- Joins a 3.7 kW servo motor to a grease-filled gearbox wall and keeps the grease out of the motor.
- From the motor's face, z = 0: the motor has a 176 mm square flange, a Ø114.3 spigot 4 long, and four M12 screws on a 200 mm circle.
- The gear on its shaft has a ground track, Ø50, from z = 5 to 66. Its teeth beyond are Ø44 and must pass through with the motor.
- Lip seal to house: 50 × 72 × 12.
- The wall has a Ø90 bore, M12 threads in line with the motor's screws, and two M6 threads at 72 mm radius, 140° apart, to hold this part until the motor is on. Midway between the M6 threads, and midway between two of the M12 threads, is the side where leaked grease must come out: outward on one wall, down on the other.
- One motor stands shaft down, another lies level. Leaked grease must show outside before it reaches the motor's brake.
- 1,600 a year; peak torque 58 N m.

The part is a 25 mm aluminium plate with a 6 mm spigot, milled from both sides. The motor's spigot enters one face and the Ø90 spigot enters the wall, so both line up on one axis.

The seal sits from 17 to 29 mm, partly inside the spigot, which keeps the plate thin. A 2 mm lip at the end stops it, and 9 mm of metal surrounds it. A wider Ø76 bore ahead of the seat lets the seal start straight.

The motor's recess is 6 mm deep for a 4 mm spigot. The 2 mm left open leads any leak to a groove 8 wide and 6 deep, which runs out to the edge. One groove serves both positions, because the part can be turned to point it outward or down.

The M6 heads are sunk 7 mm, below the motor's face. The M12 screws pass straight through and clamp motor, plate and wall together. The Ø90 spigot has 0.04 mm of play and doesn't seal, so the flat joint between plate and wall gets liquid gasket.

The model, in CadQuery:

```python
"""Motor adapter."""

import math
import cadquery as cq


def polar(radius, angle):
    return radius * math.cos(math.radians(angle)), radius * math.sin(math.radians(angle))


CLEAR = {6: 6.6, 12: 13.5}
SINK = {6: 11}
LEAD_IN = 0.5
PLAY = 0.04

# 3.7 kW motor
SQUARE, CORNER = 176, 9
MOTOR_SPIGOT = 114.3
BOLT_CIRCLE = 200

ADAPTER, ADAPTER_SPIGOT, ADAPTER_RECESS = 25, 6, 6
LARGE_ADAPTER_PILOT = 90
LARGE_SEAL = (50, 72, 12)
INPUT_SEAL_AT = 17
WEEP = 8

top = ADAPTER + ADAPTER_SPIGOT
spigot_r = MOTOR_SPIGOT / 2
seal_r = LARGE_SEAL[1] / 2
seal_start = INPUT_SEAL_AT - 2
seal_end = INPUT_SEAL_AT + LARGE_SEAL[2]

# Stepped bore: motor spigot, clearance, seal seat with its lead-in, shaft opening
bore = (
    cq.Workplane("XZ")
    .polyline([
        (0, 0),
        (spigot_r + LEAD_IN, 0),
        (spigot_r, LEAD_IN),
        (spigot_r, ADAPTER_RECESS),
        (seal_r + 2, ADAPTER_RECESS),
        (seal_r + 2, seal_start),
        (seal_r + 1, seal_start),
        (seal_r, seal_start + 1),
        (seal_r, seal_end),
        (seal_r - 3, seal_end),
        (seal_r - 3, top + 0.5),
        (0, top + 0.5),
    ])
    .close()
    .revolve(360, (0, 0), (0, 1))
)

adapter = (
    cq.Workplane("XY")
    .rect(SQUARE, SQUARE)
    .extrude(ADAPTER)
    .edges("|Z")
    .chamfer(CORNER)
    .union(
        cq.Workplane("XY", origin=(0, 0, ADAPTER))
        .circle((LARGE_ADAPTER_PILOT - PLAY) / 2)
        .extrude(ADAPTER_SPIGOT)
    )
    .cut(bore)
)

# Adapter screws, heads sunk in the motor side
adapter = (
    adapter.faces("<Z")
    .workplane(origin=(0, 0, 0))
    .pushPoints([polar(72, -90 + offset) for offset in (-70, 70)])
    .cboreHole(CLEAR[6], SINK[6], 7)
)

# Motor screws
adapter = (
    adapter.faces("<Z")
    .workplane(origin=(0, 0, 0))
    .polarArray(BOLT_CIRCLE / 2, 45, 360, 4)
    .hole(CLEAR[12])
)

# Weep slot from the recess out through the +Y side
slot_start, slot_end = spigot_r - WEEP, SQUARE / 2 + WEEP
weep = (
    cq.Workplane("XY")
    .center(0, (slot_start + slot_end) / 2)
    .slot2D(slot_end - slot_start + WEEP, WEEP, 90)
    .extrude(ADAPTER_RECESS)
)

result = adapter.cut(weep)
```
